Eight pins carry up to 463 V from room air into a vacuum of 10⁻⁵ mbar, and each needs an insulating seal; 4,800 seals a year. Measured from the header's air face, the seal fills a 4.4 mm hole through a 2.7 mm steel floor, round a 2.38 mm pin that reaches 11.1 mm out into the air; the floor expands by 18 ppm/K and the pin by 11. The eight together may leak no more than 10⁻¹⁰ mbar·L/s after a 150 °C bake, the surface path in air must be 2.4 mm, and a socket pushed on with 80 N may land on a single seal, yet should still grip as much of the pin as possible.

Soft glass at about 10 ppm/K nearly matches the pin, and the floor shrinks round it on cooling, so the seal ends up in compression. It is fused directly to both metals, with no adhesive to give off gas.

The part is a preform cut from drawn tube, 4.36 mm outside and 2.42 mm inside, so it drops into the hole and over the pin with 0.04 mm of play. Its 2.9 mm body stands 0.2 mm above the floor. That is about 2.1 mm³ of spare glass, and the play takes about 1.4 mm³ when it melts.

A flush seal would give only 1.0 mm of surface path. A cuff 1.4 mm tall makes it 0.5 + 1.4 + 0.5 = 2.4 mm and leaves 9.7 mm of pin for the socket. The cuff is ground to 3.4 mm to sit in the graphite firing jig. With the whole 80 N on one cuff, the glass sees 80 / 4.5 = 18 MPa, in compression.

The model, in build123d:

```python
"""Bead."""

from build123d import *

PIN_D = 2.38
SEAL_D, SEAL_PLAY, BEAD_L = 4.4, 0.04, 2.9  # the beads are drawn as preforms; firing closes the play
STANDOFF_D, STANDOFF_L = 3.4, 1.4  # glass cuff on the air side, for 2.4 of creepage
ON_BASE, HANGING = (Align.CENTER, Align.CENTER, Align.MIN), (Align.CENTER, Align.CENTER, Align.MAX)

with BuildPart() as bead:
    Cylinder((SEAL_D - SEAL_PLAY) / 2, BEAD_L, align=ON_BASE)
    Cylinder(STANDOFF_D / 2, STANDOFF_L, align=HANGING)
    Hole((PIN_D + SEAL_PLAY) / 2)

result = bead.part
```
